- Couples the two steering arms of a small robot, so that both front wheels turn together.
- Datum: the line between the two ball joints, with the wheels straight ahead. The balls are 240.4 mm apart.
- Each ball sits in a rod end tapped M5, 11 mm deep, whose mouth lies 27 mm from the ball's centre toward the other one.
- The distance must be adjustable, to set the wheels parallel. An M5 jam nut on the rod, 2.7 mm thick, then locks each rod end.
- The chassis floor lies 15 mm below the line and reaches 81 mm to each side of the middle. The line tilts 6° either way as the axle rocks.
- A knock on one wheel pushes or pulls with up to 190 N.
- Dry rooms. One per robot, 100 robots a year.

This is a strut with a threaded joint at each end, so plain 5 mm mild steel rod does the job: cut to length, threaded M5 at both ends and zinc plated. A thicker bar would need turned-down ends.

Buckling decides whether 5 mm is enough. Over the full 240 mm, with I = 30.7 mm⁴, the rod holds π² × 206,000 × 30.7 / 240² = about 1,080 N, more than five times the 190 N knock.

The rod is 202.4 mm long, so 8 mm sits in each rod end. The 3 mm of thread left beyond it lets the distance be set both ways. Each end of the rod is threaded for 16 mm: up to 11 mm in the rod end, 2.7 mm for the jam nut and the rest to spare.

With the axle fully rocked, the line drops 8.5 mm at the floor's edge. The thin rod still clears the floor by about 4 mm. The ends have 0.5 mm chamfers to start the threads.

The model, in build123d:

```python
"""Tie rod. The line between the balls is the z axis, and the rod's lower end, at z = 0, lies 19 mm from the nearer ball's centre."""

import math
from build123d import *

BASE = (Align.CENTER, Align.CENTER, Align.MIN)
WHEELBASE = 320
KINGPIN_X = 138
ARM_L = 45
ARM_ANGLE = math.atan2(KINGPIN_X, WHEELBASE)  # the arms aim at the middle of the rear axle
ARM_END = (-ARM_L * math.sin(ARM_ANGLE), ARM_L * math.cos(ARM_ANGLE))
BALL_X = KINGPIN_X + ARM_END[0]
ROD_D = 5
ROD_END_L = 27
ROD_ENGAGE = 8
TIE_L = 2 * BALL_X - 2 * (ROD_END_L - ROD_ENGAGE)
length = TIE_L

with BuildPart() as rod:
    Cylinder(ROD_D / 2, length, align=BASE)
    chamfer(rod.edges().filter_by(GeomType.CIRCLE), 0.5)

result = rod.part
```
